An arm joins one motor of a racing quadcopter to its body. Four per craft, 1,200 a year; two are left-handed and two right-handed. Origin is the motor's axis, and the body lies toward -x, -y.

- Motor on top: M3 screws at (±8, 0) and (0, ±8). Its 6 mm shaft end stands 0.6 mm below the mounting face.
- Body: two plates 5 mm apart grip the root with M3 screws at (-62, -43) and (-70.5, -56). The plates' edge is 73 mm from the motor. A 2.5 mm dowel at (-74, -52.3) locates the arm in both.
- The body's centre line is at x = -77, and the opposite arm comes as close to it as this one.
- An upright strip, 1.5 thick, arrives along x = 0 from -y. Its notched end straddles the arm, with the notch's floor 17.3 from the axis. A 2 mm cross pin at y = -21 must hold it.
- A light strip 40 mm long sticks to the flank facing that strip.

The motor lifts with 20 N. Keep mass low; in a crash the arm should bend, not snap.

A lever of 73 mm under 20 N wants stiffness, and a crash wants ductility. Aluminium 7075-T6, 5 mm thick, gives both. The outline is laser-cut; holes, dowel seat and strip slot are milled so that they sit true.

The beam is 8 mm wide with straight flanks for the light strip. Slots 3.6 wide lighten it. At the end of the last one the stress is 20 x 57.7 / (4.4 x 5²/6) = 63 MPa, against about 500 at yield.

Below the motor a 9 mm hole clears the shaft end. Toward the strip a lobe 10.5 wide reaches 25 mm from the axis. Its slot is 1.7 wide with a flared mouth, and the pin crosses it at mid-thickness.

The dowel seat is 2.49 mm, a press fit. The root stops 0.25 mm short of the centre line, so cut edges of opposite arms never meet. Turned over, the same piece serves the other hand.

The model, in CadQuery:

```python
"""Arm."""

import math
import cadquery as cq

MOTOR_XY = 77  # true X, 218 across the diagonal
ARM_ANGLE = 37.5  # from the cross axis
ARM_W = 8
ARM_T = 5
M3_HOLE = 3.2
POST_X, POST_Y = 15, 34
EAR_R = 4  # plate round each standoff screw
ROOT_X, ROOT_Y = 6.5, 21  # second screw of each arm
ROOT_END, ROOT_BUTT, ROOT_GAP = 16.5, 27, 0.5  # left and right arm end at the centre line, with room for the tolerance of their cut edges
DOWEL_X = 3
DOWEL_Y = 24.7
DOWEL_SEAT = 2.49
DOWEL_MOUTH = 3.2
MOTOR_PCD, MOTOR_RELIEF = 16, 9  # 16 x 16 motor mount, M3
ARM_SLOTS = [(7, 14.5, 5), (17.5, 37, 3.6), (40, 59.5, 3.6)]  # from, to, width: lightening under the motor leads
LOBE_R, LOBE_INNER, LOBE_W = 13, 14.5, 10  # bumpers of the motor pad
FORK_R, FORK_W = 25, 10.5  # the lobe that carries the brace
BRACE_T = 1.5
BRACE_LAP = 17.5
BRACE_PLAY = 0.2
SLOT_LEAD = 0.5
BRACE_SLOT = BRACE_T + BRACE_PLAY
PIN_R = 21
PIN_D = 2
NOSE_Y = 30.5  # the lower plates are cut back to here for the camera
ARM_DOWEL = (DOWEL_X - MOTOR_XY, DOWEL_Y - MOTOR_XY)
MOTOR_HOLES = [(MOTOR_PCD / 2, 0), (0, MOTOR_PCD / 2), (-MOTOR_PCD / 2, 0), (0, -MOTOR_PCD / 2)]
ARM_HOLES = [*MOTOR_HOLES, (POST_X - MOTOR_XY, POST_Y - MOTOR_XY), (ROOT_X - MOTOR_XY, ROOT_Y - MOTOR_XY)]
COS, SIN = math.cos(math.radians(ARM_ANGLE)), math.sin(math.radians(ARM_ANGLE))


def outline(corners):
    """A wire through corners (x, y, radius)."""
    wire = cq.Wire.makePolygon([cq.Vector(x, y, 0) for x, y, _ in corners], close=True)
    for x, y, radius in corners:
        if radius:
            corner = min(wire.Vertices(), key=lambda v: math.hypot(v.X - x, v.Y - y))
            wire = wire.fillet2D(radius, [corner])
    return wire


def arm_edge(x, side):
    """The point at x on an arm's edge, from the motor's axis; side 1 is toward the brace."""
    return x, x * SIN / COS - side * ARM_W / 2 / COS


def arm_outline():
    """The rear left arm, about the motor's axis. Turned over, it is the other hand."""
    def root(x, y, radius):
        return x - MOTOR_XY, y - MOTOR_XY, radius

    half = LOBE_W / 2
    bumpers = [(LOBE_R, -half, 4), (LOBE_R, half, 4.5), (half, half, 3), (half, LOBE_R, 3), (-half, LOBE_R, 3), (-half, half, 3), (-LOBE_INNER, half, 3.5)]
    outer_edge = [(*arm_edge(-LOBE_INNER, -1), 6), (*arm_edge(POST_X + EAR_R + 0.6 - MOTOR_XY, -1), 4)]
    foot = [root(POST_X - EAR_R, POST_Y + EAR_R, 3.9), root(POST_X - EAR_R, NOSE_Y - 1, 3), root(ROOT_GAP / 2, ROOT_BUTT, 1), root(ROOT_GAP / 2, ROOT_END, 1), root(ROOT_X + EAR_R, ROOT_END, 3)]
    inner_edge = [(*arm_edge(POST_X - 2 - MOTOR_XY, 1), 6), (*arm_edge(-FORK_W, 1), 6)]
    fork = [(-FORK_W / 2, -FORK_R, 4), (FORK_W / 2, -FORK_R, 4), (FORK_W / 2 + 1, -half - 3, 4)]
    return outline(bumpers + outer_edge + foot + inner_edge + fork)


def arm_blank():
    """As it is cut from the sheet."""
    blank = (
        cq.Workplane("XY")
        .add(arm_outline())
        .toPending()
        .extrude(ARM_T)
        .pushPoints([(0, 0)])
        .circle(MOTOR_RELIEF / 2)
        .cutBlind(ARM_T)
    )
    for start, end, width in ARM_SLOTS:
        middle = (start + end) / 2
        blank = (
            blank.pushPoints([(-middle * COS, -middle * SIN)])
            .slot2D(end - start, width, ARM_ANGLE)
            .cutBlind(ARM_T)
        )
    return blank


pin = (
    cq.Workplane("YZ")
    .center(-PIN_R, ARM_T / 2)
    .circle(PIN_D / 2)
    .extrude(FORK_W, both=True)
)

arm = (
    arm_blank()
    .pushPoints([(0, -FORK_R)])
    .slot2D(2 * (FORK_R - BRACE_LAP) + BRACE_SLOT, BRACE_SLOT, 90)
    .cutBlind(ARM_T)
    .pushPoints([(0, -FORK_R)])
    .polygon(4, BRACE_SLOT + 2 * SLOT_LEAD)
    .cutBlind(ARM_T)
    .faces(">Z")
    .workplane(origin=(0, 0, 0))
    .pushPoints(ARM_HOLES)
    .hole(M3_HOLE)
    .pushPoints([ARM_DOWEL])
    .cskHole(DOWEL_SEAT, DOWEL_MOUTH, 90)
    .cut(pin)
)

result = arm
```
